On a hand piston pump, this fixed stop ends the filling stroke and so sets the dose. It sits near the top of the pump's cylinder. Heights are measured down from the underside of the cylinder's head.

- Cylinder: 18 mm diameter, with a groove 17.4 mm in diameter from 0 to 2.5 mm down. The head above is 2.5 mm high and chamfered to 17 mm at its end, the only way on.
- Stop face: 6 mm down. A block 8 mm wide, reaching from 11.1 to 13.6 mm off the axis, strikes it from below.
- A protective tube of 20.4 mm outside diameter ends 0.3 mm below the stop face and must be kept from rising.
- Moving teeth pass at 13.15 mm from the axis.
- Worst blow: 40 N upward. Turning on the cylinder must not change the dose.
- Acid vapour, 15 to 40 °C.
- Quantity: 3,000 a year.

The load always pushes upward, so the collar can hang under the cylinder's head and needs no thread. A full ring gives the same stop height at any angle.

I mould it in polypropylene, which can stretch over the head. The bore is 18.1 mm at the bottom and narrows by a cone to 17.4 mm for the last 1.2 mm. Pressed down over the chamfered head, it stretches 3.4% and snaps into the groove. The bore only ever narrows upward, so the core draws straight out.

Its top ledge is 0.3 mm wide under the head, about 16.7 mm². The block strikes one side only, about 11.75 mm off the axis, while the ledge lies at 8.85 mm. So the collar tips until its cone bears on the groove's lower edge at the far side, 9 mm off the axis, and the near ledge takes 40 × 20.75 / 17.85 = 46.5 N. If only the 8 mm of ledge facing the block carries that, 2.4 mm², it is 19 MPa, still under polypropylene's yield of about 25 MPa at 40 °C.

The outside is 25.4 mm in diameter. That clears the passing teeth by 0.45 mm and still overlaps the stop block by 1.3 mm of flat face. The same face traps the protective tube. Above the first 2 mm the outside slopes in to 21 mm, leaving 1.8 mm of wall round the snap, where it has to stretch.

The part in build123d (millimetres):

```python
"""Collar. z = 0 is the stop face, 6 mm below the underside of the cylinder's head, and Z points up."""

from build123d import *

CYLINDER_D = 18
COLLAR_D = 25.4
COLLAR_H = 6
COLLAR_BORE = 17.4
COLLAR_BEAD = 2.5


def section(points, plane=Plane.XZ):
    """A flat face through the points."""
    return plane * Face(Wire.make_polygon(points))


def spin(points, mode=Mode.ADD):
    """Revolves a closed contour of (diameter, height) about Z."""
    revolve(section([(d / 2, z) for d, z in points]), Axis.Z, mode=mode)


# The fixed stop of the stroke: it bears up against the cylinder's head, so turning it changes nothing
with BuildPart() as p:
    spin([(CYLINDER_D + 0.1, 0), (COLLAR_D - 0.6, 0), (COLLAR_D, 0.3), (COLLAR_D - 0.1, 2), (COLLAR_BORE + 3.6, COLLAR_H), (COLLAR_BORE, COLLAR_H),
          (COLLAR_BORE, COLLAR_H - 1.2), (CYLINDER_D, COLLAR_H - COLLAR_BEAD)])

result = p.part
```
